- Leads liquid refrigerant from an air conditioner's outside connection to the strainer ahead of its coil.
- Datum: middle of the cabinet's rear bottom edge; x lengthwise, y forwards, z up. Everything lies in the plane y 158.
- Outside connection: a fitting with a 9.62 mm socket, 10 mm deep, along x at z 68. The socket's bottom is at x −788.
- Strainer: a 9.6 mm socket, 10 mm deep, at z 213. Its bottom is at x −630 and its mouth faces +x, away from the connection.
- A support plate near x −757 holds the pipe in a 9.72 mm hole and takes the fitter's spanner force.
- The coil's end plates reach forward to y 110.
- R-410A at 46 bar; torch-made joints.
- 3,000 a year.

The strainer's socket faces away from the connection, so the pipe has to run past it and come back. Two right-angle bends in one plane do that: 44 mm out of the strainer, 145 mm down and 202 mm back to the fitting, measured to the corners. One bent tube has no joints between the ends that could leak.

It is copper, 9.52 mm outside, which leaves about 0.1 mm for braze in both sockets. A 0.8 mm wall holds 46 bar at 4.6 × 7.92 / (2 × 0.8) = 23 MPa.

Both bends have a 20 mm radius, about twice the diameter, so one bending tool makes them. After the strainer's 10 mm socket, 14 mm of straight tube remains before the first bend. The end therefore enters the socket squarely.

The pipe passes 43 mm in front of the coil's end plates, clear of the brazing there.

The part in FreeCAD (millimetres):

```python
"""Liquid pipe."""

import math

import FreeCAD as App
import Part
from FreeCAD import Vector

TUBE_D = 9.52
PITCH = 25
ROW = 21.65
CIRCUITS = 4
CIRCUIT = [(3, 2), (1, 2), (1, 1), (3, 1), (3, 0), (1, 0), (2, 0), (0, 0), (0, 1), (2, 1), (2, 2), (0, 2)]  # row and tube, from inlet to outlet
COIL_Y = 15
COIL_Z = 32
TIER = 3 * PITCH
LIQUID_WALL, LIQUID_R, LIQUID_Y, LIQUID_TURN = 0.8, 20, 158, -586
PIPE_Z = 68
PIPE_END = -788
SOCKET = 10
DISTRIBUTOR_X = -662
STRAINER_L = 50
STRAINER_SOCKET = (16, 8)
TUBES = [(COIL_Y + (row + 0.5) * ROW, COIL_Z + c * TIER + (k + 0.25 + row % 2 / 2) * PITCH) for c in range(CIRCUITS) for row, k in CIRCUIT]
INLETS = TUBES[::len(CIRCUIT)]
DISTRIBUTOR_Z = (INLETS[0][1] + INLETS[-1][1]) / 2
STRAINER_X = DISTRIBUTOR_X - STRAINER_SOCKET[1]
LIQUID = [(STRAINER_X + STRAINER_L - SOCKET, LIQUID_Y, DISTRIBUTOR_Z), (LIQUID_TURN, LIQUID_Y, DISTRIBUTOR_Z),
          (LIQUID_TURN, LIQUID_Y, PIPE_Z), (PIPE_END, LIQUID_Y, PIPE_Z)]
points = LIQUID
d = TUBE_D
wall = LIQUID_WALL
radius = LIQUID_R

(x0, y, z0), (x1, _, _), (_, _, z1), (x2, _, _) = points
k = radius * math.sqrt(0.5)
a = Vector(x1 - radius, y, z0)
b = Vector(x1, y, z0 - radius)
c = Vector(x1, y, z1 + radius)
e = Vector(x1 - radius, y, z1)
path = Part.Wire([
    Part.makeLine(Vector(x0, y, z0), a),
    Part.Arc(a, Vector(x1 - radius + k, y, z0 - radius + k), b).toShape(),
    Part.makeLine(b, c),
    Part.Arc(c, Vector(x1 - radius + k, y, z1 + radius - k), e).toShape(),
    Part.makeLine(e, Vector(x2, y, z1)),
])


def sweep(r):
    profile = Part.Wire(Part.makeCircle(r, Vector(*points[0]), Vector(1, 0, 0)))
    return path.makePipeShell([profile], True, False)


result = sweep(d / 2).cut(sweep(d / 2 - wall))
Part.show(result)
```
